Please design the stop that limits the lift of the inlet ball in a reagent pump. The ball rises when the pump fills, and liquid must still get past it.

Heights are below the top face of the valve, which is PFA and stands upright.

- Chamber: 8.0 mm bore at the top face, narrowing by 0.6° a side.
- Four ribs on the chamber's wall, 90° apart, from 3.3 mm radius outwards; their tops are 10.5 mm down.
- Ball: 6 mm; its crown rests 12.5 mm down and may rise 2 mm.
- Sealing washer on the top face: 6 mm hole, 10 mm outside.
- The ball's seat has a 4.5 mm bore, and the stop should leave the flow about as much area.

Filling suction is about 0.1 bar. Liquids are water, ethanol and acetone, and the pump is steamed assembled at 121 °C. Quantity: 8,000 a year.

A plate with one hole would be shut by the rising ball, so the stop is a cross of four fins. The ball meets the middle of the cross and the liquid passes through the four quarters.

PFA resists all the liquids and expands with the PFA valve, so heat alone does not loosen the press fit. But PFA creeps under stress, and steam at 121 °C eases the grip; from then on the ribs and the washer hold the star. It is injection moulded.

The cross is 10.5 mm high. Its fins stand on the four ribs, flush with the top face, and that leaves the ball its 2 mm. The washer's 6 mm hole is smaller than the cross, so the washer keeps it down.

Across the fins it measures 8.08 mm at the top, for 0.08 mm of interference. The sides taper by 0.6° like the chamber, so the star drops in freely and grips only over the last 4 mm or so of its travel.

The fins are 1.2 mm thick at the top. Inside the washer's hole they leave 28.3 - 13.0 = 15.3 mm², close to the seat bore's 15.9 mm². The ball pushes with only 28.3 × 0.01 = 0.3 N.

The model, in CadQuery:

```python
"""Valve star. Four fins that catch the inlet ball and let the liquid by."""

from math import radians, sin
import cadquery as cq

DRAFT = 0.6  # degrees
TIGHT = 0.08  # interference on the diameter; the ribs and the washer hold the star
BALL_D = 6
CHAMBER_D = 8
FILL_SEAT = radians(30)  # half angle of the inlet's seat
FILL_RISE = BALL_D / 2 / sin(FILL_SEAT)
FILL_APEX = 21.5
INLET_LIFT = 2
STAR_FIN, STAR_H = 1.2, FILL_APEX - FILL_RISE - BALL_D / 2 - INLET_LIFT

fin_x = cq.Workplane("XY").rect(2 * CHAMBER_D, STAR_FIN).extrude(-STAR_H, taper=DRAFT)
fin_y = cq.Workplane("XY").rect(STAR_FIN, 2 * CHAMBER_D).extrude(-STAR_H, taper=DRAFT)
envelope = cq.Workplane("XY").circle((CHAMBER_D + TIGHT) / 2).extrude(-STAR_H, taper=DRAFT)

star = fin_x.union(fin_y).intersect(envelope)

result = star
```
